- This part joins a dispensing head to its belt and guides it along a 5 mm square stainless rail in a hollow arm. Travel 186 mm at 160 mm/s, dry.
- Datum: rail axis; left is toward the head.
- Belt: endless GT2, 2 mm pitch, 4 wide. Pitch line of the upper run 5.1 above the axis, teeth down; mid-width 3.2 to the right. Pull up to 16 N.
- The arm's left wall, outer face 6 to the left, has a slot 4 high, centred 2 below the axis.
- Head: two M2 screws, upright, 9.4 left of the axis and 6.2 before and behind the outlet. The outlet is 17 to the left, and must reach 8.5 beyond the front stop.
- Head and tubing weigh 0.11 kg; roll under 1 degree.
- A flat cable 2.5 wide lies along the arm, 3.9 above the axis and centred 2.4 to the left, and passes through to the head.
- Inside width of the arm: from 4.5 left to 6 right. Its floor is 4.3 below the axis as far as 0.5 right, and 6 below beyond that, where the teeth of the belt's lower run reach up to 4.1 below the axis.
- 1,000 a year.

Acetal runs dry on stainless, and a mould forms belt grooves, cable lane and tongue together. A moulded square hole would need draft, so the hole is drilled and broached afterwards to 5.06 mm. On a rail with 0.3 mm corners that allows 0.06 / 4.4 rad, or 0.8 degrees of roll each way. The limit of 1 degree is reached at 0.077 mm of play, and drawn bar to h9 may be 0.03 mm thin, which would give 1.2 degrees. So the rail must be ground to 5 h6 and the hole kept between 5.03 and 5.06 mm: at most 0.068 mm of play, or 0.9 degrees.

The body is 16 mm long, but only a 4.5 mm lug at each end touches the rail. This keeps the wide stance with less to broach. The belt is endless and can't be clamped by its ends, so it is pushed sideways into a slot with grooves at its 2 mm pitch. A small rib behind each tooth presses it home.

A 3 mm tongue passes through the 4 mm slot with 0.5 mm of room above and below, and takes the head's two screws. The body starts 9 mm behind the outlet, which gives the reach beyond the front stop.

The part in build123d (millimetres):

```python
"""Slider."""

import math
from build123d import *

UP = (0, 0, 1)
RIGHT = (1, 0, 0)
LEFT = (-1, 0, 0)
BACK = (0, 1, 0)
SIDES = (-1, 1)
CUT = Mode.SUBTRACT
DRAFT = 0.6
TAPPING_CLEAR = 2.5
BELT_PITCH, BELT_BACK, BELT_LAND = 2, 0.376, 0.254  # GT2
SQUEEZE = 0.08
ARM_X = 15
ARM_T = 12
ARM_WALL = 1.5
SLOT_Z = 214
Y_BELT_Z = 216
Y_TEETH = 16
Y_BELT_W = 4
Y_BELT_AT = 9.2
RAIL = 5
RAIL_AT = 6
RAIL_PLAY = 0.06
FLEX_RIB = (-34, 233, 235)
SLIDER_Y, SLIDER_LOW, TONGUE_T, LUG_T = (9, 25), 212.15, 3, 4.5  # SLIDER_Y runs back from the outlet
FLEX_T, FLEX_R, FLEX_LANE = 0.1, 6.5, (2.1, 5.1)  # a flat cable, 2.5 wide, rolls in the arm at 65 times its thickness
DROP_X = 4
HEAD_SCREWS = [(7.6, s * 6.2) for s in SIDES]


def rect(x0, x1, y0, y1, r=0, mode=Mode.ADD):
    """A rectangle between its edges, in the open sketch."""
    with Locations(((x0 + x1) / 2, (y0 + y1) / 2)):
        if r:
            RectangleRounded(abs(x1 - x0), abs(y1 - y0), r, mode=mode)
        else:
            Rectangle(abs(x1 - x0), abs(y1 - y0), mode=mode)


def outline(points, mode=Mode.ADD):
    """A polygon through its corners, in the open sketch."""
    area = sum(a[0] * b[1] - a[1] * b[0] for a, b in zip(points, [*points[1:], points[0]]))
    Polygon(*(points if area > 0 else points[::-1]), align=None, mode=mode)


def circles(centres, d, mode=CUT):
    with Locations(*centres):
        Circle(d / 2, mode=mode)


def block(x0, x1, y0, y1, z0, z1, draft=0, r=0, mode=Mode.ADD):
    """A pad or pocket that starts at z0 and narrows by its draft toward z1."""
    with BuildSketch(Plane.XY.offset(z0), mode=Mode.PRIVATE) as section:
        rect(x0, x1, y0, y1, r)
    extrude(section.sketch, abs(z1 - z0), dir=(0, 0, z1 - z0), taper=draft, mode=mode)


def boss(start, way, d, length, draft=0, mode=Mode.ADD):
    """A round pad that narrows by its draft along way."""
    with Locations(at(start, way)):
        if draft:
            Cone(d / 2, d / 2 - length * tan(draft), length, align=(None, None, Align.MIN), mode=mode)
        else:
            Cylinder(d / 2, length, align=(None, None, Align.MIN), mode=mode)


def bore(start, way, d, depth, draft=0):
    boss(start, way, d, depth, draft, CUT)


def at(point, way=UP, across=None):
    """A place whose z points along way."""
    return Plane(point, x_dir=across or (BACK if abs(Vector(way).X) > 0.9 else RIGHT), z_dir=way).location


def tan(degrees):
    return math.tan(math.radians(degrees))


def pitch_r(teeth):
    return teeth * BELT_PITCH / (2 * math.pi)


def belt_grooves(places, y, mode):
    """Grooves for the teeth of a GT2 belt, which point to -y from its pitch line y; in the open sketch."""
    root = y - BELT_LAND - 0.16
    circles([(x, root) for x in places], 1.2, mode)
    for x in places:
        rect(x - 0.6, x + 0.6, root, y, mode=mode)


RAIL_LOW = RAIL_AT - RAIL / 2
SLIDER_FACE, LANE_Z = ARM_WALL + 0.3, FLEX_RIB[1] - 2 * FLEX_R - 2 * FLEX_T
RAIL_MOUTH = 7.4  # the lead-in reaches the square hole's corners


def slider_moulding():
    """Drawn in side view: x runs back from the outlet, y up from the rail's axis, and z right from the arm's left face, so the rail's axis is at z = 6."""
    (y0, y1), line, slot = SLIDER_Y, pitch_r(Y_TEETH), SLOT_Z - Y_BELT_Z
    face, tip, teeth = SLIDER_FACE, DROP_X + 5 - ARM_X, range(y0, y1 + 1, BELT_PITCH)
    with BuildPart() as slider:
        block(y0, y1, SLIDER_LOW - Y_BELT_Z, line + 2.1, face, ARM_T - 0.3, DRAFT)
        block(y0 + LUG_T, y1 - LUG_T, -6, RAIL / 2 + 0.3, ARM_T, RAIL_LOW - 0.2, DRAFT, mode=CUT)  # leaves two lugs for the rail
        block(y0 - 1, y1 + 1, LANE_Z - Y_BELT_Z, 10, FLEX_LANE[1] + 0.3, face, -DRAFT, mode=CUT)  # the flat cable lies here, and goes down to the tongue
        block(y0 + 1, y0 + 5, slot + TONGUE_T / 2, 10, face, face + 0.6, mode=CUT)
        with BuildSketch(Plane.XY.offset(Y_BELT_AT - Y_BELT_W / 2 - 0.1)):  # a rib behind each tooth of the endless belt presses it home in its groove
            rect(y0 - 1, y1 + 1, line - BELT_LAND, line + BELT_BACK + 0.45)
            belt_grooves(teeth, line, Mode.ADD)
            circles([(y, line + BELT_BACK + 0.45 - SQUEEZE / 2) for y in teeth], 0.9)
        extrude(amount=ARM_T, mode=CUT)
        with BuildSketch(Plane.XZ.offset(-slot)):  # the tongue, clear of the slot's edges
            outline([(-9, tip), (9, tip), (18, -0.3), (y1 - 1, -0.3), (y1 - 1, face), (-9, face)])
        extrude(amount=TONGUE_T / 2, both=True)
    return slider.part


(y0, y1), half = SLIDER_Y, (RAIL + RAIL_PLAY) / 2
with BuildPart() as slider:
    add(slider_moulding())
    block(y0, y1, -half, half, RAIL_AT - half, RAIL_AT + half, mode=CUT)
    bore((y1, 0, RAIL_AT), LEFT, RAIL_MOUTH, (RAIL_MOUTH - RAIL) / 2, 45)
    for x, y in HEAD_SCREWS:
        bore((y, SLOT_Z - Y_BELT_Z - TONGUE_T / 2, DROP_X + x - ARM_X), BACK, TAPPING_CLEAR, TONGUE_T)

result = slider.part
```
